In an oil damper with a 20 mm bore, the piston carries the valves for both directions. It sits on a 10 mm rod's 6 mm stem, whose 19.5 mm plain length it shares with an 8 mm retainer above and 1.4 mm of discs and washer below. Six spring discs, 17.5 mm across and clamped inside 8.2 mm, lie against its lower face and resist oil going down. A plate 17.5 mm across with an 8.2 mm hole lies on its upper face and lifts 0.8 mm to let oil up freely. Some oil must pass at low speed with both shut, however the discs are turned. A split sealing ring, 4 mm wide, 0.6 mm thick and 18.75 mm inside, runs round it. Pressure from above reaches 120 bar, at 1 m/s. 100,000 a year.

Two sets of ports along one axis suit pressing from powder, so the piston is sintered steel, steam treated to close its pores. It is 10 mm high, which fills the stem, and 19.6 mm across, 0.2 mm clear of the bore all round.

Four 3.5 mm ports lead up to the plate. Four 2 mm ports, turned 45° from them, lead down to the discs, which overlap them by 0.75 mm. Channels 1.7 mm deep in each face bring oil past the discs or plate to the ports that the other face shuts. Two grooves, 1.1 mm wide and 0.25 mm deep, run from two disc ports out past the discs' rim. Being in the seat, they bleed the same at any disc position.

The ring's groove, 4.1 mm wide and 18.6 mm at the root, is turned, since a press can't form it. Oil pushes with 12 MPa × 236 mm² = 2,830 N, or 125 MPa on the clamped area.

CAD program (FreeCAD, mm):

```python
"""Piston."""

from math import cos, radians, tan
import FreeCAD as App
import Part
from FreeCAD import Vector

INNER_D = 22
PISTON_D, PISTON_H, BAND_ROOT = 19.6, 10, 18.6
BAND_W = 4
BAND_PLAY = 0.1
VALVE_HOLE, PORTS = 6.2, 4
DISC_PORT, DISC_CIRCLE, DISC_FEED = 2, 14, 1.5  # ports that the discs shut
PLATE_PORT, PLATE_CIRCLE, PLATE_FEED = 3.5, 13, 3  # ports that the check plate shuts
FEED_L, FEED_DEPTH, FEED_FLARE, FEED_DRAFT = 7, 1.7, 20, 10
BLEEDS, BLEED_W, BLEED_DEPTH = 2, 1.1, 0.25

ORIGIN, X_AXIS, Z_AXIS = Vector(0, 0, 0), Vector(1, 0, 0), Vector(0, 0, 1)


def annulus(d, bore, height):
    return Part.makeCylinder(d / 2, height).cut(Part.makeCylinder(bore / 2, height))


def polar(shape, start, count):
    return [shape.rotated(ORIGIN, Z_AXIS, start + i * 360 / count) for i in range(count)]


def drafted_channel(circle, width, depth, flare=0):
    """Channel along +x from the port circle outwards, narrower towards its floor at z = depth."""
    slope = tan(radians(flare))

    def outline(z):
        inset = z * tan(radians(FEED_DRAFT))
        inner, outer = inset, FEED_L - inset
        half = width / 2 - inset / cos(radians(flare))
        return [
            Vector(circle / 2 + x, side * (half + x * slope), z)
            for x, side in ((inner, -1), (outer, -1), (outer, 1), (inner, 1))
        ]

    mouth, floor = outline(0), outline(depth)
    loops = [mouth[::-1], floor]
    for i in range(4):
        j = (i + 1) % 4
        loops.append([mouth[i], mouth[j], floor[j], floor[i]])
    faces = [Part.Face(Part.makePolygon(loop + loop[:1])) for loop in loops]
    return Part.Solid(Part.Shell(faces))


def feeds(height):
    """Channels that lead oil past the discs below, or the plate above, into the ports that the other face shuts."""
    plate = drafted_channel(PLATE_CIRCLE, PLATE_FEED, FEED_DEPTH, FEED_FLARE)
    disc = drafted_channel(DISC_CIRCLE, DISC_FEED, FEED_DEPTH, FEED_FLARE)
    disc = disc.rotated(ORIGIN, X_AXIS, 180).translated(Vector(0, 0, height))
    return polar(plate, 0, PORTS) + polar(disc, 180 / PORTS, PORTS)


def ports(height):
    holes = [Part.makeCylinder(VALVE_HOLE / 2, height)]
    for d, circle, start in ((PLATE_PORT, PLATE_CIRCLE, 0), (DISC_PORT, DISC_CIRCLE, 180 / PORTS)):
        holes += polar(Part.makeCylinder(d / 2, height, Vector(circle / 2, 0, 0)), start, PORTS)
    return holes


def piston_compact():
    # grooves in the seat bleed oil past the shut discs at low speed
    bleeds = polar(drafted_channel(DISC_CIRCLE, BLEED_W, BLEED_DEPTH), 180 / PORTS, BLEEDS)
    return (
        Part.makeCylinder(PISTON_D / 2, PISTON_H)
        .cut(ports(PISTON_H))
        .cut(feeds(PISTON_H))
        .cut(bleeds)
    )


groove = BAND_W + BAND_PLAY
result = piston_compact().cut(
    annulus(INNER_D, BAND_ROOT, groove).translated(Vector(0, 0, (PISTON_H - groove) / 2))
)
Part.show(result)
```
